The front cover of an outdoor control box, which carries a tapping machine's display and buttons. It comes off for service.

Positions are from the box's centre line and bottom edge.
- Box: 118 x 197 mm, corners of 4 mm radius, rim 3 mm wide. Posts fill the inner corners, up to 14.5 mm from the edges.
- Corner screws, 2.9 mm, 9 mm in from both edges. Foam on the rim is squeezed to 2 mm and must be pressed evenly.
- Display at height 73: frame 71.3 x 24.3, standing 7.6 mm off its board; board screws 2.2 mm at 75 x 31. It needs a clear, sealed pane, flush with the front.
- Two buttons at ±24, height 143, and one at 0, 124: 12 mm threads. Lamp at 0, 169: 8 mm thread.
- Rain and sun. 20 a year.

Posts, ribs and a stepped opening in one piece would normally mean a mould, which 20 a year can't justify. So the lid is sintered in PA12 and dyed black.

The plate is 3 mm thick. Between corner screws 179 mm apart it would bow off the foam, so 2 mm ribs run along the inside: 16 mm deep on the long sides and 8 mm on the short ones. They clear the rim by 0.3 mm, so they also locate the lid, and they stop short of the corner posts.

Four posts, 6.1 mm high, hold the display with its face 1.5 mm below the front. A 1 mm recess takes the pane flush and leaves 0.5 mm behind it. The control holes have 0.3 mm of play. The screw heads sit in recesses 1 mm deep.

CAD program (CadQuery, mm):

```python
"""Box lid, drawn lying flat with its front up.

x runs from the centre line and y from the bottom edge, so the heights named Z lie along y; z = 0 is the inside face.
"""

import cadquery as cq

CLEAR = {3: 3.4, 4: 4.5, 5: 5.5, 6: 6.6, 8: 9, 10: 11}
BOX_W, BOX_H, BOX_D, BOX_WALL, BOX_R, BOX_BACK = 118, 197, 67, 2, 4, -20
LID_T = 3
LID_RIB = 16
LID_PLAY = 0.3
LID_SCREW_INSET = 9
GASKET_W = 3
GASKET_EAR = 14.5
WINDOW_T = 1
WINDOW_PLAY = 0.2
LID_Y = BOX_BACK - BOX_D
FACE_Y = LID_Y - LID_T
LID_SCREWS = [(x, z) for x in (LID_SCREW_INSET - BOX_W / 2, BOX_W / 2 - LID_SCREW_INSET) for z in (LID_SCREW_INSET, BOX_H - LID_SCREW_INSET)]
SMALL_PILOT = 1.7
LCD_Z, LCD_SUNK = 73, 1.5
BUTTON_X, BUTTON_Z, LAMP_Z, POWER_Z, PANEL_PLAY = 24, 143, 169, 124, 0.3
DISPLAY_HX = 75  # screw holes, apart along x
DISPLAY_HY = 31  # screw holes, apart along y
DISPLAY_BEZEL_W = 71.3  # metal frame, width
DISPLAY_BEZEL_H = 24.3  # metal frame, height
DISPLAY_FRONT = 7.6  # metal frame's face over the board
LCD_Y = FACE_Y + LCD_SUNK + DISPLAY_FRONT
LCD_SCREWS = [(x * DISPLAY_HX / 2, LCD_Z + z * DISPLAY_HY / 2) for x in (-1, 1) for z in (-1, 1)]
LID_SINK, LID_SINK_D = 1, 6.2


def window_outline(play=0):
    """The field round the display, bowed at its lower edge."""
    w, low, high = DISPLAY_BEZEL_W / 2 + 2.5 + play, LCD_Z - DISPLAY_BEZEL_H / 2 - 2 - play, LCD_Z + DISPLAY_BEZEL_H / 2 + 2.5 + play
    return (
        cq.Workplane("XY", origin=(0, 0, LID_T))
        .moveTo(-w, low)
        .lineTo(-w, high)
        .lineTo(w, high)
        .lineTo(w, low)
        .threePointArc((0, low - 6), (-w, low))
        .close()
    )


PUSH_BARREL = 12  # barrel thread, major diameter
LAMP_D = 8  # barrel's thread

field, inset, ears = window_outline(WINDOW_PLAY), GASKET_W + LID_PLAY + BOX_WALL / 2, 2 * (GASKET_EAR + 1.5)

lid = (
    cq.Workplane("XY")
    .center(0, BOX_H / 2)
    .rect(BOX_W, BOX_H)
    .extrude(LID_T)
    .edges("|Z")
    .fillet(BOX_R)
    .faces(">Z")
    .edges()
    .fillet(1.5)
)

# ribs locate it, and keep it flat on the gasket
side_ribs = (
    cq.Workplane("XY")
    .pushPoints([(side * (BOX_W / 2 - inset), BOX_H / 2) for side in (-1, 1)])
    .rect(BOX_WALL, BOX_H - ears)
    .extrude(-LID_RIB)
)
end_ribs = (
    cq.Workplane("XY")
    .pushPoints([(0, inset), (0, BOX_H - inset)])
    .rect(BOX_W - ears, BOX_WALL)
    .extrude(-LID_RIB / 2)
)
lcd_posts = (
    cq.Workplane("XY")
    .pushPoints(LCD_SCREWS)
    .circle(2.5)
    .circle(SMALL_PILOT / 2)
    .extrude(-(LCD_Y - LID_Y))
)
lid = lid.union(side_ribs).union(end_ribs).union(lcd_posts)

bezel = (
    cq.Workplane("XY")
    .center(0, LCD_Z)
    .rect(DISPLAY_BEZEL_W + 2 * LID_PLAY, DISPLAY_BEZEL_H + 2 * LID_PLAY)
    .extrude(LID_T)
)
lid = lid.cut(bezel).cut(field.extrude(-WINDOW_T))

lid = (
    lid.faces(">Z")
    .workplane(origin=(0, 0, LID_T))
    .pushPoints(LID_SCREWS)
    .cboreHole(CLEAR[3], LID_SINK_D, LID_SINK)
)
for x, z, m in ((-BUTTON_X, BUTTON_Z, PUSH_BARREL), (BUTTON_X, BUTTON_Z, PUSH_BARREL), (0, LAMP_Z, LAMP_D), (0, POWER_Z, PUSH_BARREL)):
    lid = lid.faces(">Z").workplane(origin=(x, z, LID_T)).hole(m + PANEL_PLAY)

result = lid
```
